- One sheet of a single stator tooth. Twelve teeth, each a stack 26.5 mm long, form the ring of a servo motor. Datum: the motor's axis, tooth along +X.
- Rotor: magnet 19 mm across, ten poles, about 1 T in the gap, up to 5000 rpm (417 Hz).
- Each tooth is wound alone with 160 turns of 0.2 mm wire over 0.125 mm film, then slid along the axis into its neighbours.
- Housing: bore 37.00 mm cold and 37.11 at 150 °C, put on hot; it must grip cold.
- A round key, 1.5 mm, lies half in the back of one tooth.
- An end insulator has a 1.1 mm peg at X 16.1.
- 0.95 N m peak over all twelve teeth.
- 12.7 million sheets a year.

At 417 Hz the core must be thin sheet, and millions of pieces call for a progressive die. M400-50A at 0.5 mm gives 53 sheets a stack. The strip comes with bonding varnish, so no weld or rivet bridges the sheets.

The bore is 19.6 mm, for an air gap of 0.3. A tooth collects the flux of 5.05 mm of gap, at a mean of 0.74 T; in a neck 2.5 mm wide that is 5.05 x 0.74 / 2.5 = 1.5 T. The tightest place is at the root, where the peg's hole leaves 0.87 mm to each slot corner: 5.05 x 0.74 / 1.75 = 2.1 T, which saturates the steel over some 0.4 mm. At about 110 kA/m that takes 45 A, against 1,800 A for 1 T through the magnet's 2 mm and the gap, so it costs some 2% of the flux. The winding space runs from X 10.5 to 15.5. Shoes 1.2 mm apart close most of it toward the rotor.

The back is cut to 37.04 mm across, which is 0.04 tight cold and 0.07 free when the housing is hot. A half-round tongue of 0.5 mm radius on one side fits a socket on the next tooth with 0.01 play. It lines the teeth up along the radius but has no undercut, so a fixture must hold the ring together until the housing is on.

Every sheet has the half-round notch, so one die serves all twelve teeth, and the winder holds the stack by it.

The model, in CadQuery:

```python
"""Lamination. One sheet of the tooth along +X. The winder holds the stack by the notch in its back."""

import math
import cadquery as cq

TEETH = 12
HALF_PITCH = 180 / TEETH
SHEET = 0.5
HOUSING_BORE, STATOR_BORE = 37, 19.6
STACK_D = HOUSING_BORE + 0.04   # shrink fit: the housing goes on at 150 C and is tight up to 115 C; its thinnest web bears 140 MPa cold
TOOTH_W, SHOE_R, SLOT_FLOOR, SLOT_MOUTH, SLOT_CORNER_R = 2.5, 10.5, 15.5, 1.2, 0.25
TONGUE_AT, TONGUE_R, TONGUE_PLAY = 17.3, 0.5, 0.01      # half-round, centred on the joint: it locates each tooth's yoke in the next
STATOR_KEY_D = 1.5
PEG_R = 16.1
PEG_D = 1.2


def polar(r, angle):
    return r * math.cos(math.radians(angle)), r * math.sin(math.radians(angle))


def slope(angle):
    return math.tan(math.radians(angle))


def both_sides(half):
    """The corners of an outline that is symmetric about X, from those above it."""
    return [*half, *((x, -y) for x, y in reversed(half))]


def beside(x, gap):
    """A point at x on the tooth along +X, that far short of the middle of the next slot."""
    return x, x * slope(HALF_PITCH) - gap / polar(1, HALF_PITCH)[0]


half = [beside(STATOR_BORE / 2 - 1, SLOT_MOUTH / 2), beside(SHOE_R, SLOT_MOUTH / 2), (SHOE_R, TOOTH_W / 2),
        (SLOT_FLOOR, TOOTH_W / 2), beside(SLOT_FLOOR, 0), beside(STACK_D / 2 + 1, 0)]
slot_corners = cq.selectors.BoxSelector((SHOE_R - 0.1, -TOOTH_W, -1), (SLOT_FLOOR + 0.1, TOOTH_W, SHEET + 1))

ring = cq.Workplane("XY").circle(STACK_D / 2).circle(STATOR_BORE / 2).extrude(SHEET)
tongue = cq.Workplane("XY").moveTo(*polar(TONGUE_AT, HALF_PITCH)).circle(TONGUE_R).extrude(SHEET)
notches = (
    cq.Workplane("XY")
    .moveTo(*polar(TONGUE_AT, -HALF_PITCH)).circle(TONGUE_R + TONGUE_PLAY)
    .moveTo(STACK_D / 2, 0).circle(STATOR_KEY_D / 2 + 0.02)
    .moveTo(PEG_R, 0).circle(PEG_D / 2)
    .extrude(SHEET)
)

result = (
    cq.Workplane("XY")
    .polyline(both_sides(half)).close()
    .extrude(SHEET)
    .edges("|Z").edges(slot_corners).fillet(SLOT_CORNER_R)
    .intersect(ring)
    .union(tongue)
    .cut(notches)
)
```
